Eight hundred times a year a benchtop incubator's back has to be closed from 13 to 640 mm above the bench, between side walls whose inner faces are 672.6 mm apart. The panel lies against two upturned rims of the case, each with three M4 threads at 0 and 290 mm either side of the middle, 26 and 530 mm up, and it receives the cover's two side screws, M4, 11 mm ahead of its outer face and 588 mm up. Along the side walls the case has rims too, which end 20 mm ahead of that face, so the panel's sides must stop short of them. It carries a mains inlet with a 47.6 × 27.6 mm body and two M3 screws 40 mm apart, one above the other, centred 590 mm up and 250 mm to the left seen from the front; it must vent a 40 W motor 17 to 54 mm up and a 75 W power supply above 518 mm, keep fingers out, take the push of the mains plug, and be earthed.

I make the back as a shallow pan of 1.2 mm DC01 steel, laser-cut, folded at both sides and powder-coated. It unscrews to give access to the wiring.

It is 672 mm wide, which leaves 0.3 mm at each side wall, so it slides in without scraping paint. The side flanges are 19 mm deep. They stiffen the tall sheet and hold self-clinching nuts for the cover's side screws, where no hand can reach once the cover is on.

Three rows of 20 slots let air through, one just above the motor and two into the housing of the power supply. Each slot is 36 × 4 mm, too narrow for a finger.

The inlet's opening is 48 × 28 mm, 0.2 mm clear all round, and its screws also enter clinched nuts. Six 4.5 mm holes match the threads in the case, so the panel is held at the base and again just above the chamber.

An earth tab is welded inside before coating and kept free of powder.

The model, in build123d:

```python
"""Rear panel."""

from build123d import *

HALF, DEPTH, HEIGHT = 337.5, 486, 642
T = 1.2
IN = HALF - T
FOOT_H = 13
CEILING = 517
REAR_EASE = 0.3
RIM_END = 466
VENT_Z, VENTS, VENT_SLOT, VENT_PITCH = (75, 563, 610), 20, (36, 4), 12
CLINCH_M3 = 4.2
CLINCH_M4 = 5.4
INLET_CUT = (48, 28)
INLET_PITCH = 40
BACK = Rot(-90, 0, 0)
RIGHT = Rot(0, 90, 0)
LEFT = Rot(0, -90, 0)
INLET = Pos(-250, DEPTH, 590) * BACK
SIDE_SCREWS = [Pos(-HALF, 475, 588) * LEFT, Pos(HALF, 475, 588) * RIGHT]
REAR_SCREWS = [Pos(x, DEPTH, z) * BACK for z in (FOOT_H + 13, CEILING + 13) for x in (-290, 0, 290)]
INLET_SCREWS = [INLET * Pos(0, s * INLET_PITCH / 2, 3) for s in (-1, 1)]


def folded(plane, span, t, *corners, radius=None):
    """Sheet t thick, lying to the left of a line through the corners, bent at each of them."""
    radii = ((radius or t) + t, radius or t)
    line, across = [Vector(corner) for corner in corners], Vector(*map(abs, plane.z_dir))
    lefts = [Vector(0, 0, 1).cross(b - a).normalized() for a, b in zip(line, line[1:])]
    inner = [p + (a + b) * t / (1 + a.dot(b)) for p, a, b in zip(line, lefts[:1] + lefts, lefts + lefts[-1:])]
    with BuildSketch(Plane(across * span[0], plane.x_dir, plane.z_dir)) as section:
        Polygon(*line, *inner[::-1], align=None)
        for p, q, a, b in zip(line[1:], inner[1:], lefts, lefts[1:]):
            for corner, r in zip((p, q), radii if a.cross(b).Z > 0 else radii[::-1]):
                fillet(section.vertices().sort_by_distance(corner)[0], r)
    extrude(section.sketch, span[1] - span[0], dir=across)


def pierce(places, d, depth=5):
    with Locations(*places):
        Hole(d / 2, depth)


def opening(place, size, r, depth=4):
    with BuildSketch(Plane(place)) as outline:
        RectangleRounded(*size, r)
    extrude(outline.sketch, depth, both=True, mode=Mode.SUBTRACT)


x = IN - REAR_EASE
with BuildPart() as panel:
    folded(Plane.XY, (FOOT_H, HEIGHT - 2 * T), T, (x, RIM_END + 1), (x, DEPTH), (-x, DEPTH), (-x, RIM_END + 1))
    with BuildSketch(Plane.XZ.offset(-DEPTH)):
        with Locations(*[(0, z) for z in VENT_Z]):  # vents for the motor and the supply
            with GridLocations(VENT_PITCH, 0, VENTS, 1):
                SlotOverall(*VENT_SLOT, rotation=90)
    extrude(amount=T, mode=Mode.SUBTRACT)
    opening(INLET, INLET_CUT, 2)
    pierce(INLET_SCREWS, CLINCH_M3)
    pierce(REAR_SCREWS, 4.5)
    pierce(SIDE_SCREWS, CLINCH_M4)

result = panel.part
```
